Our hand-launched foam aircraft, 0.4 kg, slides to a stop on its nose and belly, on grass and sometimes gravel. Please design the part that takes this wear. It must stay on the foam nose and follow its shape.

Datum: x from the centre plane, y aft from the foam's foremost point, z up. The foam's front edge lies at z = 15 and runs through (x, y) = (0, 0), (12, 2.5), (21, 9), (28, 17.5) and (37, 31) mm. On the centreline the belly is at z = 5.9 at y = 14, 3.3 at y = 28, 1.3 at y = 56 and 1.5 at y = 84; it is lowest near y = 70. At x = 28 it is at z = 8.1 at y = 31 and 4.7 at y = 70. The aircraft balances at about y = 145. Full surface data comes with this note.

A removable cover begins at z = 21; stay below 20. The part lives outdoors, in sun and wet. Weight in the nose should stay under 10 g. We need 10,000 a year.

The part is a skin that wears in place of the foam, so it copies the nose's surface at a 0.03 mm bond gap and is about 1.1 mm thick: it thins to 0.9 mm near y = 6 and reaches 1.15 mm under the belly. ASA stands sun and knocks, and injection moulding gives the double curvature in one shot.

The shell is 60 mm wide and runs back to y = 84.5, past the belly's lowest point near y = 70, which touches first in a level landing. Its rear edge is half an ellipse, from which a tongue runs on.

The shell alone would end too soon. The aircraft balances at about y = 145, so once down it settles back by about 6° and would bear on bare foam, some 60 mm behind the shell. The tongue takes this wear: it is 40 mm wide and 1.1 mm thick, and follows the belly on to y = 160. It adds about 31 cm² and 3.6 g.

The rim stops at z = 13.5, just under the nose's foremost line at 15. Below that line the shape only narrows, so shell and tongue leave a two-part tool without slides. The parting line follows their outer edge: flat along the rim in front, then down the sides and round the tongue. With about 74 cm² of plan area, tongue included, it weighs about 9 g, still under 10 g.

The part in build123d (millimetres):

```python
"""Nose guard. Here y = 0 lies 3.5 mm ahead of the foam's foremost point, so each y is 3.5 mm more than in the brief."""

import functools
import math
from bisect import bisect
from build123d import *

WING_ROWS = [
    (-12, 6, 15, 284, 23, 15, 14.8, 3, 0),
    (0, 3.5, 15, 284, 23, 15, 15.5, 3, 0),
    (12, 6, 15, 284, 23, 15, 14.8, 3, 0),
    (21, 12.5, 15.1, 284, 23, 14.9, 13.6, 3, 0),
    (28, 21, 15.3, 284, 23, 14.8, 12.2, 3, 0),
    (37, 34.5, 15.7, 284, 23, 14.7, 10, 3, 0),
    (54, 62.5, 16.8, 284, 22.6, 14.4, 6.8, 3, 0),
    (65, 78, 17.5, 284, 22.6, 14.2, 5.7, 3, 0.7),
    (80, 93.5, 18, 285.5, 22.7, 13.5, 4.6, 3.5, 1.4),
    (96, 107.5, 18, 289.5, 22.8, 12.5, 4.1, 3.5, 1.4),
    (117, 122, 18, 295, 23, 11.4, 3.7, 3.5, 1.4),
    (145, 138, 18, 302, 23.4, 10.1, 3.4, 3.5, 1.4),
    (176, 154, 18, 310, 24, 8.8, 3.4, 3.5, 1.4),
    (222, 178, 18, 322, 24.8, 7.2, 3.3, 3.5, 1.4),
    (267, 201.5, 18, 333.5, 25.8, 5.9, 2.9, 3.5, 1.4),
    (283, 211, 18.3, 339.5, 28, 5.5, 2.9, 3.5, 0.8),
    (295, 221, 20.2, 346, 33, 5.1, 3, 3.5, 0),
    (305, 236, 23.8, 352.5, 41, 5, 3.3, 4.2, 0),
    (313, 255, 30.3, 358.5, 52, 5, 4, 5.3, 0),
    (319, 274.5, 39.5, 363, 63, 5.2, 4.4, 6, 0),
    (324, 297, 53, 367, 74, 5.2, 4.6, 6.6, 0),
    (327.5, 316, 67, 370, 83, 5.2, 4.6, 7, 0),
    (330, 331, 80, 373, 92, 5.2, 4.6, 7, 0),
]
WING_STATIONS = [0, 8, 16, 23, 30, 38, 46, 54, 63, 73, 84, 96, 110, 125, 142, 160, 180, 200, 220, 240,
                 256, 270, 281, 290, 297, 303, 308, 312, 316, 319, 322, 325, 327.5, 330]
GROUND = -10
GLUE = 0.03  # bond line
GUARD_WALL, GUARD_RIM_Z, GUARD_HALF = 1.1, 13.5, 30
GUARD_LENGTH = 88
TONGUE_W, TONGUE_Y, TONGUE_R = 40, (70, 163.5), 6  # width; from y, to y; corners: the aircraft comes to rest on it


def between(rows, at):
    """The row at any place, on smooth curves that pass through the rows and never overshoot them."""
    rates = [[(v - u) / (b[0] - a[0]) for u, v in zip(a, b)] for a, b in zip(rows, rows[1:])]
    inner = [[2 * p * q / (p + q) if p * q > 0 else 0 for p, q in zip(a, b)] for a, b in zip(rates, rates[1:])]
    slopes = [rates[0], *inner, rates[-1]]
    k = min(max(bisect([row[0] for row in rows], at) - 1, 0), len(rows) - 2)
    h = rows[k + 1][0] - rows[k][0]
    t = (at - rows[k][0]) / h
    return [(1 + 2 * t) * (1 - t) ** 2 * a + t * (1 - t) ** 2 * h * p + t * t * (3 - 2 * t) * b + t * t * (t - 1) * h * q
            for a, b, p, q in zip(rows[k], rows[k + 1], slopes[k], slopes[k + 1])][1:]


def both_ways(stations):
    return [-x for x in stations[:0:-1]] + list(stations)


def reflex_share(t):
    """Nothing at the nose and at the trailing edge, and 1 at four fifths of the chord."""
    return 12.2 * t ** 4 * (1 - t)


def wing_section(x, grow=0.0):
    """The reflexed aerofoil at x; grow thickens it by roughly that wall."""
    y0, z0, y1, z1, above, below, edge, reflex = between(WING_ROWS, abs(x))
    sweep = between(WING_ROWS, abs(x) + 0.5)[0] - between(WING_ROWS, abs(x) - 0.5)[0]
    y0 -= grow * math.hypot(1, sweep)
    steps, edges = [k / 12 for k in range(13)], []
    for height, lip in ((above + grow * 1.05, edge / 2), (-below - grow * 1.05, -edge / 2)):
        def point(s):
            t = s * s
            return Vector(x, y0 + (y1 - y0) * t, z0 + (z1 - z0 + lip) * t + 2.9 * height * s * (1 - t) ** 1.3 - reflex * reflex_share(t))
        ways = [Vector(0, 0, 2.9 * height), (point(1) - point(0.98)) * 50]
        edges.append(Edge.make_spline([point(s) for s in steps], ways, parameters=steps, scale=False))
    return Wire([edges[0], Edge.make_line(edges[0] @ 1, edges[1] @ 1), edges[1]])


@functools.cache
def wing_skin(x0, x1, grow=0.0):
    return Solid.make_loft([wing_section(x, grow) for x in both_ways(WING_STATIONS) if x0 <= x <= x1])


def guard_form(grow):
    return wing_skin(-46, 46, grow)


def guard_tongue():
    """It is the bond face let down by the wall, as a grown form thins toward the tail. It starts a hair inside the shell's face, so no edge catches."""
    with BuildPart() as tongue:
        add(guard_form(GLUE).moved(Pos(0, 0, -GUARD_WALL)))
        with BuildSketch(Plane.XY.offset(GROUND)):
            with Locations((0, sum(TONGUE_Y) / 2)):
                RectangleRounded(TONGUE_W, TONGUE_Y[1] - TONGUE_Y[0], TONGUE_R)
        extrude(amount=GUARD_RIM_Z - GROUND, dir=(0, 0, 1), mode=Mode.INTERSECT)
    return tongue.part


@functools.cache
def make_nose_guard():
    with BuildPart() as guard:
        add(guard_form(GLUE + GUARD_WALL))
        with BuildSketch(Plane.XY.offset(GROUND)):
            with BuildLine():
                Polyline((-GUARD_HALF, 60), (-GUARD_HALF, -5), (GUARD_HALF, -5), (GUARD_HALF, 60))
                EllipticalCenterArc((0, 60), GUARD_HALF, GUARD_LENGTH - 60, start_angle=0, arc_size=180)
            make_face()
        extrude(amount=GUARD_RIM_Z - GROUND, dir=(0, 0, 1), mode=Mode.INTERSECT)
        add(guard_tongue())
        add(guard_form(GLUE), mode=Mode.SUBTRACT)
    return guard.part


result = make_nose_guard()
```
